Design the lower lid of a micro servo. It closes the case, supports the circuit board and leads the cable out. Datum: output end (X), centreline (Y), the case's bottom (Z), mm.

- Meets the middle case at Z 4.2, outline 19.86 × 8.36. The case's legs reach in along the side walls at X 1.1 and 9.3 to Z 2.65, and at X 18.9 on the -Y side to Z 3.2.
- Board: 12 × 6.7 × 0.8, from X 0.9, underside at Z 1.7, notched round cable and screw. Solder joints stand out below it at X 3.9 to 6.1 (Y 2.4), and at X 7.4 and 11.95 (up to 1.05 either side of the centreline).
- Motor: Ø6 at (16, -0.4), lower end at Z 0.8.
- Cable: flat, 2.7 × 0.9. A tongue on the middle case, 3 wide, from X 0.75 to its face at X 1.35 and down to Z 1.2, presses it to 0.7 thickness against this part. It leaves at the output end.
- Screws: 1 mm, heads Ø1.7 × 0.5, at (12.5, -2.95) and (18.7, 2.95); heads must not stand out.
- Nothing below Z -1.5.
- 200,000 pieces a year, dry rooms.

The cable decides the inside. It has to be threaded loosely and gripped only on closing, so I give it a shaft 3.1 mm wide with its far wall at X 2.05. The tongue at X 1.35 then leaves 0.7 mm. A window 1.1 mm high opens the shaft to the end face, and the far wall's two edges are chamfered where the cable bends over them. The end wall's lower edges at Z 1.1, which the cable bends round on its way out, have a 0.2 mm chamfer too: left square, they can chafe it.

It is a PA6 moulding with a 0.7 mm floor and 0.6 mm walls, drafted so that it leaves the mould straight. Ledges rise from the floor to Z 1.7 and hold the board up, clear for the joints under it. A round pocket takes the motor's end and backs it with 0.1 mm to spare.

Columns round both screws carry the clamping force up to the seam. Their heads sink into 1.8 mm counterbores, 1.0 mm deep at the side and 0.5 mm in the corner, so the underside stays flat. The side one is open to the side face.

CAD program (FreeCAD, mm):

```python
"""Bottom cap."""

import FreeCAD as App
import Part
from FreeCAD import Vector
from math import radians, tan

LENGTH, WIDTH, CORNER_R, EDGE_R = 20, 8.5, 0.8, 0.2
CAP_SEAM = 4.2
BASE_DIMPLE_X, BASE_DIMPLE_D, BASE_DIMPLE_DEPTH = 9.5, 1.5, 0.1
BASE_NOTCH, BASE_NOTCH_H = 1.8, 0.5
EAR_Z = 12.5
DRAFT = 0.5
WALL, THIN_WALL, INNER_R = 0.7, 0.6, 0.3
ROOM = 0.1  # between pieces that pass without touching
MOTOR_X, MOTOR_Y = 16, -0.4  # off centre, so that the corner screw has a whole wall
MOTOR_AT = (MOTOR_X, MOTOR_Y)
ROOM_W = WIDTH - 2 * WALL
COLUMN_R = 1.2
LEG_W = 0.9
BOARD_LEGS_X = [1.1, 9.3]
MOTOR_ROOM_R = 3.08
NOTCH_R = 1.1
SIDE_SCREW, CORNER_SCREW = (12.5, -2.95), (18.7, 2.95)
COUNTERBORE_D = 1.8
SIDE_SEAT, CORNER_SEAT = 1, 0.5
CLEAR_D = 1.1
BOTTOM_SCREWS = {SIDE_SCREW: SIDE_SEAT, CORNER_SCREW: CORNER_SEAT}
BOARD_Z = 1.7
LEAD_X = 1.7
LEAD_NOTCH_W = 3.1
LEAD_NOTCH_H = 1.1
LEAD_GRIP = 0.7
LEAD_WALL_X = LEAD_X + LEAD_GRIP / 2


def lean(height):
    """How far a drafted face leans over a height."""
    return height * tan(radians(DRAFT))


def rounded_rectangle(x, y, length, width, radius, grow=0):
    """A rounded rectangle centred on (x, y), grown outwards on all sides."""
    radius += grow
    dx, dy = length / 2 + grow - radius, width / 2 + grow - radius
    arcs = []
    for i, (sx, sy) in enumerate([(1, 1), (-1, 1), (-1, -1), (1, -1)]):
        centre = Vector(x + sx * dx, y + sy * dy, 0)
        arcs.append(Part.makeCircle(radius, centre, Vector(0, 0, 1), 90 * i, 90 * i + 90))
    edges = []
    for arc, following in zip(arcs, arcs[1:] + arcs[:1]):
        edges += [arc, Part.makeLine(arc.Vertexes[-1].Point, following.Vertexes[0].Point)]
    return Part.Wire(edges)


def case_plan(z, inset=0, grow=0):
    """The case's outline at height z; it is widest at EAR_Z, under the mounting ears higher up on the case."""
    inset += lean(abs(EAR_Z - z))
    return rounded_rectangle(
        LENGTH / 2, 0, LENGTH - 2 * inset, WIDTH - 2 * inset, max(CORNER_R - inset, INNER_R), grow
    )


def boss_plan(screw, radius):
    """The boss of a bottom screw, run out through its side wall."""
    x, y = screw
    tip = y + radius if y < 0 else y - radius
    a, b = Vector(x - radius, 2 * y, 0), Vector(x - radius, y, 0)
    c, d = Vector(x + radius, y, 0), Vector(x + radius, 2 * y, 0)
    return Part.Wire([
        Part.makeLine(a, b),
        Part.Arc(b, Vector(x, tip, 0), c).toShape(),
        Part.makeLine(c, d),
        Part.makeLine(d, a),
    ])


def lead_shaft_plan(wall=0, grow=0):
    """The lead's way through the cap, centred on the end face; with a wall, the shaft's outside."""
    return rounded_rectangle(
        0, 0, 2 * (LEAD_WALL_X + wall), LEAD_NOTCH_W + 2 * wall, INNER_R + wall, grow
    )


def loft(bottom, z, top, top_z):
    return Part.makeLoft(
        [bottom.translated(Vector(0, 0, z)), top.translated(Vector(0, 0, top_z))], True, True
    )


def prism(plan, z, height):
    return Part.Face(plan.translated(Vector(0, 0, z))).extrude(Vector(0, 0, height))


cap = loft(case_plan(0), 0, case_plan(CAP_SEAM), CAP_SEAM)
cap = cap.makeFillet(EDGE_R, [e for e in cap.Edges if abs(e.CenterOfMass.z) < 1e-3])
cap = cap.cut(Part.makeCylinder(BASE_DIMPLE_D / 2, BASE_DIMPLE_DEPTH, Vector(BASE_DIMPLE_X, 0, 0)))

# Room for the board, with screw columns, the lead's shaft, board ledges and a pocket for the motor's end
room_h = CAP_SEAM - WALL
room = loft(
    case_plan(CAP_SEAM, THIN_WALL, -lean(room_h)), WALL, case_plan(CAP_SEAM, THIN_WALL), CAP_SEAM
)
for screw in BOTTOM_SCREWS:
    room = room.cut(
        loft(boss_plan(screw, COLUMN_R + lean(room_h)), WALL, boss_plan(screw, COLUMN_R), CAP_SEAM)
    )
room = room.cut(
    loft(lead_shaft_plan(THIN_WALL, lean(room_h)), WALL, lead_shaft_plan(THIN_WALL), CAP_SEAM)
)
ledge_h = BOARD_Z - WALL
for screw in BOTTOM_SCREWS:
    room = room.cut(prism(boss_plan(screw, COUNTERBORE_D / 2 + THIN_WALL), WALL, ledge_h))
room = room.cut(Part.makeBox(2 * LEAD_WALL_X, WIDTH, ledge_h, Vector(-LEAD_WALL_X, -WIDTH / 2, WALL)))
corner = BASE_NOTCH + THIN_WALL
room = room.cut(
    Part.makeBox(2 * corner, 2 * corner, ledge_h, Vector(LENGTH - corner, -WIDTH / 2 - corner, WALL))
)
for y in (-ROOM_W / 2, ROOM_W / 2):
    room = room.cut(
        Part.makeBox(4 * LEG_W, 2 * LEG_W, ledge_h, Vector(BOARD_LEGS_X[1] - LEG_W, y - LEG_W, WALL))
    )
pocket = Part.makeCone(MOTOR_ROOM_R, MOTOR_ROOM_R + lean(room_h), room_h, Vector(*MOTOR_AT, WALL))
pocket = pocket.makeChamfer(EDGE_R, [e for e in pocket.Edges if abs(e.CenterOfMass.z - WALL) < 1e-3])
cap = cap.cut(room.fuse(pocket).removeSplitter())

# Corner window for the lead, and the shaft behind it
cap = cap.cut(prism(lead_shaft_plan(), 0, LEAD_NOTCH_H))
shaft_h = CAP_SEAM - LEAD_NOTCH_H
shaft = loft(lead_shaft_plan(), LEAD_NOTCH_H, lead_shaft_plan(0, lean(shaft_h)), CAP_SEAM)
behind_wall = Part.Face(Part.makePolygon([
    Vector(WALL, -WIDTH / 2, LEAD_NOTCH_H),
    Vector(2 * LEAD_WALL_X, -WIDTH / 2, LEAD_NOTCH_H),
    Vector(2 * LEAD_WALL_X, -WIDTH / 2, CAP_SEAM),
    Vector(WALL - lean(shaft_h), -WIDTH / 2, CAP_SEAM),
    Vector(WALL, -WIDTH / 2, LEAD_NOTCH_H),
])).extrude(Vector(0, WIDTH, 0))
cap = cap.cut(shaft.common(behind_wall))
# Chamfers where the lead bends: at both ends of the shaft's wall, and on both lower edges of the end wall
end_x = lean(EAR_Z - LEAD_NOTCH_H)
chamfer_w = LEAD_NOTCH_W - 2 * ROOM
for x, z, r in [
    (LEAD_WALL_X, 0, EDGE_R),
    (LEAD_WALL_X, CAP_SEAM, EDGE_R),
    (WALL, LEAD_NOTCH_H, EDGE_R),
    (end_x - EDGE_R, LEAD_NOTCH_H, 2 * EDGE_R),  # centred outside, to cut clean through the drafted end face
]:
    y = -chamfer_w / 2
    diamond = Part.makePolygon([
        Vector(x + r, y, z), Vector(x, y, z + r), Vector(x - r, y, z), Vector(x, y, z - r), Vector(x + r, y, z)
    ])
    cap = cap.cut(Part.Face(diamond).extrude(Vector(0, chamfer_w, 0)))

# Notch in the far corner
notch = rounded_rectangle(LENGTH, -WIDTH / 2, 2 * BASE_NOTCH, 2 * BASE_NOTCH, NOTCH_R)
cap = cap.cut(prism(notch, 0, BASE_NOTCH_H))

# Counterbored screw holes; the side screw's is open to the side face at -Y
for (x, y), seat in BOTTOM_SCREWS.items():
    cap = cap.cut(Part.makeCylinder(COUNTERBORE_D / 2, seat, Vector(x, y, 0)))
    clear_h = CAP_SEAM - seat
    cap = cap.cut(Part.makeCone(CLEAR_D / 2, CLEAR_D / 2 + lean(clear_h), clear_h, Vector(x, y, seat)))
cap = cap.cut(
    Part.makeBox(
        COUNTERBORE_D, WIDTH, SIDE_SEAT, Vector(SIDE_SCREW[0] - COUNTERBORE_D / 2, SIDE_SCREW[1] - WIDTH, 0)
    )
)

result = cap.removeSplitter()
Part.show(result)
```
